- Sits in the middle of a vibrating feeder bowl and sends loose screws or plugs outward to the track.
- The bowl's floor is flat. Nothing else stands within 166 mm of its axis except a central boss, 40 mm across and 24 mm high.
- An M12 bolt runs down the axis. It clamps a 40 mm cap on top of this part, over the boss.
- No ledge or gap may catch a 3.5 mm screw at the outer edge, which is welded to the floor.
- Carries part of 6 kg of pieces, shaken at about 51 to 54 Hz; bare metal, no coating.
- 60 needed each year.

Shaking does most of the moving, so the shallow slope that a 24 mm boss allows is enough. From a flat of 30 mm radius the surface falls 24 mm to a foot at 162 mm radius, about 10 degrees. The foot stays just inside the free 166 mm and leaves little flat floor where pieces could rest.

The flat rests on the boss, and the 40 mm cap clamps it there with a margin all round. A 13.5 mm hole passes the bolt.

I have it spun from a round blank of 1.5 mm stainless 304. A cone rolled from sheet would have a seam for pieces to catch on, while spinning needs only a simple former, which suits 60 a year.

CAD program (CadQuery, mm):

```python
"""Bowl cone."""

import math
import cadquery as cq

SHEET = 1.5
CONE_R = 162
CONE_H = 24
CONE_FLAT = 30
CLEAR = {4: 4.5, 5: 5.5, 6: 6.6, 8: 9, 10: 11, 12: 13.5}

CONE_SLOPE = math.atan2(CONE_H, CONE_R - CONE_FLAT)

knee = CONE_FLAT + SHEET * math.tan(CONE_SLOPE / 2)

# the underside of its flat top is z = 0; z points down into the cone
result = (
    cq.Workplane("XZ")
    .polyline(
        [
            (CLEAR[12] / 2, 0),
            (CONE_FLAT, 0),
            (CONE_R, CONE_H),
            (CONE_R + SHEET * math.sin(CONE_SLOPE), CONE_H - SHEET * math.cos(CONE_SLOPE)),
            (knee, -SHEET),
            (CLEAR[12] / 2, -SHEET),
        ]
    )
    .close()
    .revolve(360, (0, 0, 0), (0, 1, 0))
)
```
